Moisture from an incubator's air condenses on a cooling coil and drips off. A tray under the coil must catch it and lead it to a drain, without blocking the duct in which both sit. Air comes down through the coil at 0.03 m³/s and has to get past the tray.

Widths count from the coil's middle, depths from the back wall, heights down from the underside of the fins.
- Water may fall from 195 mm on the left to 209 mm on the right, and from 0 to 76 mm of depth. In the middle a thermostat's stem, 6 mm thick, lies against the underside of the fins and reaches 85 mm of depth; water can drip from its tip too.
- The duct is 610 mm wide and 100 mm deep.
- The back wall has M4 threads 120 mm to each side, 31 mm down, reached from the front.
- An upright drain tube of 12 mm diameter has its axis in the middle, 40 mm from the wall, and its upper end 64 mm down.
- Two flat plates, 80 x 20 x 1 mm, close the tray's ends.

The tray is always damp. We make 200 a year.

A folded trough catches the water, and its size is a balance with the air. At 460 mm long and 90 mm deep it reaches 21 mm past the coil's last tube on the right and 35 mm on the left. With its end plates it leaves 610 x 100 - 462 x 90 = 19,400 mm² of the duct open, where the air moves at about 1.5 m/s.

The thermostat's stem sets the depth. A tray 80 mm deep would catch all that falls from the coil, but the stem would end 5 mm in front of it, and drops from the tip would fall past the rim. At 90 mm the rim's inner face lies 4 mm beyond the tip. End plates of 80 mm would leave 10 mm open at each end, so their designer is asked to make them 90 x 20 x 1 mm.

The front rim is 20 mm high, to match the end plates. It stays 45 mm below the fins, so the air can turn outward over it.

The rear side rises to 45 mm and lies on the back wall. Its two screw holes are 14 mm above the front rim. The tray would overflow before water reached them, and a driver passes straight over the rim.

In the middle of the length, 40 mm from the wall, a 12.2 mm hole takes the drain tube, whose end lies level with the floor, so no edge holds the water back.

Stainless 304 stands the constant damp. At 1 mm it is laser-cut and folded, with no tool to buy.

CAD program (CadQuery, mm):

```python
"""Drip tray.

The origin is the middle of the drain hole on the floor's underside, 40 mm from
the back wall and 65 mm below the fins; z points up.
"""

import cadquery as cq

T = 1  # the usual folded sheet; inside radii are one thickness
DRIP = (460, 90, 20)  # deep enough to catch drops from the thermostat's tip
WALL_Y = 40  # the back wall, from the drain's axis
TROUGH_SCREWS = [(-120, 14), (120, 14)]
DRAIN_D = 12


def trough(length, width, height):
    """Its tall side, toward +y, is fixed to a wall."""
    y = width / 2
    part = (
        cq.Workplane("YZ")
        .polyline(
            [
                (-y, height),
                (-y, 0),
                (y, 0),
                (y, height + 25),
                (y - T, height + 25),
                (y - T, T),
                (-y + T, T),
                (-y + T, height),
            ]
        )
        .close()
        .extrude(length / 2, both=True)
    )
    part = part.edges("|X").filter(lambda e: abs(e.Center().z - T) < 0.01).fillet(T)
    part = part.edges("|X and <Z").fillet(2 * T)
    screws = (
        cq.Workplane("XZ")
        .pushPoints([(x, height + z) for x, z in TROUGH_SCREWS])
        .circle(2.5)
        .extrude(-width)
    )
    return part.cut(screws)


drain = cq.Workplane("XY").circle(DRAIN_D / 2 + 0.1).extrude(2 * T, both=True)

result = trough(*DRIP).translate((0, WALL_Y - DRIP[1] / 2, 0)).cut(drain)
```
